A swinging vacuum lid must come down within 0.1 mm of its place, measured across the line from its hoist column to the chamber's axis. This part receives the lid's locating pin.

- Seat: a blind bore in the chamber's aluminium rim, 20 mm across and 14 mm deep from the seal face. It lies 220 mm from the chamber's axis, on the side away from the column.
- Pin: stainless, 10.03 mm across, coned to 4 mm over its last 9 mm. It reaches 12 mm below the seal face.
- The lid arrives up to 1.6 mm off to either side, and the pin pushes it true.
- Along the line to the column the pin must float. 405 mm of aluminium lid may be 130 K hotter than the rim.
- Up to 150 °C, no grease, many closings a day.
- Nothing may stand above the seal face.
- 20 a year.

One direction must be exact and the other free, so the hole is a slot. Across, it is 10.2 mm wide: 0.17 mm of play before pressing in, or less than 0.1 mm to either side. Along the line to the column it is 14 mm long, which lets the pin move 2 mm each way. A hot lid over a cold rim needs 405 × 23e-6 × 130 = 1.2 mm. A round hole would jam.

The pin's 4 mm tip enters with 3.1 mm to spare on each side, about twice the lid's error.

PEEK runs dry against stainless and stands 150 °C. The pin would gall bare aluminium.

I turn it from rod to 20.05 mm for a press fit, with a 0.5 mm chamfer at the lower end, and mill the slot right through. It is 13.5 mm long and pressed to the floor of the seat, so its top lies 0.5 mm below the seal face. The pin ends 2 mm above the floor.

The 0.5 mm is room to grow. PEEK grows by about 50e-6 per K and the aluminium round it by 23e-6, so a bush that filled the seat would be 14 × 27e-6 × 130 = 0.05 mm proud at 150 °C, and the squeeze of the press fit would add to that. At 13.5 mm it stays below the face even if all it gains in volume goes upward: 13.5 × 3 × 50e-6 × 130 = 0.26 mm from the heat, and 13.5 × 1.6 / 195 = 0.11 mm from the press fit, which squeezes 1.6 mm² out of a section of 195 mm². That makes 0.37 mm. 2.5 mm of the pin's full diameter still stands in the slot.

The part in CadQuery (millimetres):

```python
"""Locating bush."""

import cadquery as cq

LEAD_IN = 0.5
LOCATOR_D = 10
LOCATOR_SEAT = 14
LOCATOR_BUSH_D, LOCATOR_SLOT = 20, (LOCATOR_D + 4, LOCATOR_D + 0.2)
GROWTH_ROOM = 0.5  # from the seal face down to the bush, which grows when hot

slot = cq.Workplane("XY").slot2D(*LOCATOR_SLOT).extrude(-LOCATOR_SEAT)

bush = (
    cq.Workplane("XY", origin=(0, 0, -GROWTH_ROOM))
    .circle((LOCATOR_BUSH_D + 0.05) / 2)
    .extrude(GROWTH_ROOM - LOCATOR_SEAT)
    .faces("<Z")
    .edges()
    .chamfer(LEAD_IN)
    .cut(slot)
)

result = bush
```
